The body of a fermenter's relief valve screws into the lid and comes out by hand or spanner to add hops. Heights are from the top of the lid's port.

- Port: M18 x 1.5, 16 mm deep, with a 21.2 mm recess 2.8 mm deep for an 18 x 2 mm O-ring. The recess's lead-in is 22 mm across.
- Cap: M12 x 1.5. Its head lands on this body's top, and its end reaches 8 mm down.
- The valve's mouth must lie 17 mm below the cap's end.
- Stem: 6 mm nose, flush with the mouth; O-ring 7.2 mm outside, 1.8 mm cord, centred 1.85 mm above it; 8 mm disc.
- An 8 N spring must let gas out at about 2.4 bar.
- Beer foam, cleaner, -2 to 50 °C.
- The shop's moulds cannot unscrew a thread.
- 10,000 a year.

To lift at 0.24 MPa against 8 N, the seal needs about 33 mm², a circle of 6.5 mm. So the mouth is 6.4 mm, with a 45° seat behind it that meets the O-ring just outside that size. A 9 mm chamber above clears the disc.

The cap's 8 mm and the valve's 17 mm make the body 25 mm long. Of these, 6 mm are a hexagon head, 24 mm across flats, which covers the port's recess. The other 19 mm fill the port and reach 3 mm past it.

Under the head the shank stays a smooth 18 mm, which leaves 1.6 mm for the 2 mm cord, a 20% squeeze. The M18 thread follows down to 14 mm. Where both threads overlap, about 2 mm of wall remains.

The body is moulded in polypropylene with 30% glass, seat included, so no machining touches the sealing face. Both threads are cut afterwards.

The part in OpenSCAD (millimetres):

```openscad
// Relief housing.

$fn = 96;

DRAFT = 0.6;  // degrees
THREAD_DRAFT = 0.11;  // mm by which a moulded spigot narrows before its thread is cut
HOP_D = 18;
POST_H = 31;
FLANGE_Z = 14;
CHAMBER_D = 9;
SEAT_D = 6.4;
SEAT_RIM_D = 8;
SEAT_LAND = 1.5;
NOSE_L = 0.75;
NOSE_GROOVE_W = 2;
DISC_T = 2;
HOUSING_AF = 24;
HOUSING_HEAD_H = 6;
HOUSING_THREAD_L = 14;
HOUSING_NOSE_D = 15;
CAP_THREAD = 12;
CAP_PITCH = 1.5;
CAP_SHANK_L = 8;
CAP_TAPPED = 12;
DISC_Z = NOSE_L + NOSE_GROOVE_W + DISC_T;  // from a valve's nose to its spring
SPRING_L = POST_H - FLANGE_Z - DISC_Z;
HOUSING_L = CAP_SHANK_L - HOUSING_HEAD_H + SPRING_L + DISC_Z;

cut = true;
eps = 0.01;

// Takes the corners off a hexagon's top at height z, along a 30 degree line.
module hexagon_chamfer(flats, z) {
    r = flats / 2 - 0.2;
    w = flats / 10;
    rotate_extrude()
        polygon([[r, z], [r + w, z - w * tan(30)], [r + w, z + eps], [r, z + eps]]);
}

// A valve's mouth at height end, and the 90 degree seat behind it.
function seat(end) =
    let (rim = SEAT_LAND + (SEAT_RIM_D - SEAT_D) / 2)
    [
        [SEAT_D / 2, end - eps],
        [SEAT_D / 2, end + SEAT_LAND],
        [SEAT_RIM_D / 2, end + rim],
        [CHAMBER_D / 2, end + rim + 0.2]
    ];

module housing_bore(cut) {
    core = (CAP_THREAD - CAP_PITCH) / 2;
    top = HOUSING_HEAD_H;
    mouth = cut
        ? [[core, top - CAP_TAPPED], [CAP_THREAD / 2, top - CAP_TAPPED], [CAP_THREAD / 2, top + eps]]
        : [[core + 0.15, top + eps]];
    floor_z = top - CAP_TAPPED - 2 * CAP_PITCH;
    rotate_extrude()
        polygon(concat(
            [[0, -HOUSING_L - eps]],
            seat(-HOUSING_L),
            [[CHAMBER_D / 2 + 0.15, floor_z - 0.5], [core, floor_z]],
            mouth,
            [[0, top + eps]]
        ));
}

module head() {
    difference() {
        rotate([0, 0, 30])
            cylinder(
                h = HOUSING_HEAD_H,
                r1 = HOUSING_AF / 2 / cos(30),
                r2 = (HOUSING_AF / 2 - HOUSING_HEAD_H * tan(DRAFT)) / cos(30),
                $fn = 6
            );
        hexagon_chamfer(HOUSING_AF, HOUSING_HEAD_H);
    }
}

module spigot(cut) {
    r = HOP_D / 2;
    nose = HOUSING_NOSE_D / 2;
    lean = cut ? 0 : THREAD_DRAFT;
    rotate_extrude()
        polygon([
            [0, eps],  // runs into the head
            [r, eps],
            [r, 0],
            [r - lean, 1.5 - HOUSING_THREAD_L],
            [nose, -HOUSING_THREAD_L],
            [nose - 0.1, 2 - HOUSING_L],
            [nose - 2, -HOUSING_L],
            [0, -HOUSING_L]
        ]);
}

module housing(cut) {
    difference() {
        union() {
            head();
            spigot(cut);
        }
        housing_bore(cut);
    }
}

housing(cut);
```
